- Carries a small side camera on a rover's mast, and is moved up, down and round by hand.
- Mast: 16 mm outside diameter, powder-coated tube; its axis is the datum.
- Camera link: ends in two fingers, each 3 mm thick and 15 mm broad with a round end, 3.2 mm apart, bored for M5. They mesh with this part on a level axis, square to a radius of the mast, and must tilt through at least 90°.
- Hardware that the camera kit supplies for both grips: M5 × 20 thumb screws and nuts 8 mm across flats.
- Load: camera and link, about 0.1 kg, centred up to 70 mm from the mast's axis, over rough ground.
- Sun, rain and dust.
- Three needed a year.

The mast grip and the finger joint are both squeezed by a thumb screw, so the material must flex a little without cracking. PA12, printed from powder, does that, and prints the thin fingers and nut pockets in one piece.

The ring is 24 mm across and 22 high, with a 16.1 mm bore and nearly 4 mm of wall. A 2 mm slit opens it between two ears, and their screw passes 17 mm from the axis.

Opposite stand three fingers of 3 mm with 3.2 mm gaps, which take the link's two between them. Their axis is 21 mm from the mast's. The link's round ends, 7.5 mm in radius, then clear the ring by 1.5 mm as they tilt.

Fingers and ears are both 15.4 mm wide overall, so the same 20 mm screw fits either and fills its nut. Each nut sits in a hexagonal pocket 4 mm deep and needs no spanner.

The model, in build123d:

```python
"""Pole clamp."""

from build123d import *

MAST_D = 16
PRONG_D, PRONG_T, PRONG_GAP, PRONG_REACH = 15, 3, 3.2, 8.5  # action-camera mount, M5
PRONG_HALF = 1.5 * PRONG_T + PRONG_GAP
POLE_D = 24
POLE_H = 22
POLE_SCREW = (17, -4)
POLE_KNUCKLE = (-21, 9)
CUT = Mode.SUBTRACT


def hexagon(plane, across):
    with BuildSketch(plane) as sketch:
        RegularPolygon(across / 2, 6, major_radius=False)
    return sketch.sketch


def rounds(plane, points, d, start, end, mode=Mode.ADD):
    with BuildSketch(plane.offset(start)) as sketch:
        with Locations(*points):
            Circle(d / 2)
    extrude(sketch.sketch, end - start, mode=mode)


def drill(plane, points, d, start, end):
    rounds(plane, points, d, start, end, CUT)


def block(x0, x1, y0, y1, z0, z1, mode=Mode.ADD):
    with Locations(((x0 + x1) / 2, (y0 + y1) / 2, (z0 + z1) / 2)):
        Box(abs(x1 - x0), abs(y1 - y0), abs(z1 - z0), mode=mode)


def case_outline(plane, width, back):
    """Round about the screw, square toward the ring."""
    with BuildSketch(plane) as sketch:
        Circle(width / 2)
        Rectangle(-back, width, align=(Align.MAX, Align.CENTER))
    return sketch.sketch


def prongs(at, count, reach=PRONG_REACH + 1):
    """Fingers about the plane's z, rooted toward its +x; three have a pocket for the nut on -z."""
    pitch = PRONG_T + PRONG_GAP
    for k in range(count):
        plane = at.offset((k - (count - 1) / 2) * pitch - PRONG_T / 2)
        extrude(case_outline(Plane(plane.origin, -plane.x_dir, plane.z_dir), PRONG_D, -reach), PRONG_T)
    if count == 3:
        nut_pocket(at, PRONG_HALF)
    drill(at, [(0, 0)], 5.3, -PRONG_HALF, PRONG_HALF)


def nut_pocket(at, face):
    rounds(at, [(0, 0)], 13, -face - 4, -face)
    extrude(hexagon(at.offset(-face), 8.2), -4, mode=CUT)


POLE_PRONGS = Plane((POLE_KNUCKLE[0], 0, POLE_KNUCKLE[1]), (1, 0, 0), (0, 1, 0))
POLE_EARS = Plane((POLE_SCREW[0], 0, POLE_SCREW[1]), (-1, 0, 0), (0, -1, 0))

with BuildPart() as clamp:
    Cylinder(POLE_D / 2, POLE_H)
    block(-POLE_D / 2, 0, -PRONG_HALF, PRONG_HALF, POLE_KNUCKLE[1] - PRONG_D / 2 - 4, POLE_KNUCKLE[1] + PRONG_D / 2)
    prongs(POLE_PRONGS, 3, -POLE_KNUCKLE[0] - POLE_D / 2 + 1)
    extrude(case_outline(Plane(POLE_EARS.origin, -POLE_EARS.x_dir, POLE_EARS.z_dir), 14, -POLE_SCREW[0]), PRONG_HALF, both=True)
    nut_pocket(POLE_EARS, PRONG_HALF)
    drill(POLE_EARS, [(0, 0)], 5.3, -PRONG_HALF, PRONG_HALF)
    drill(Plane.XY, [(0, 0)], MAST_D + 0.1, -POLE_H, POLE_H)
    block(0, 2 * POLE_D, -1, 1, -POLE_H, POLE_H, CUT)

result = clamp.part
```
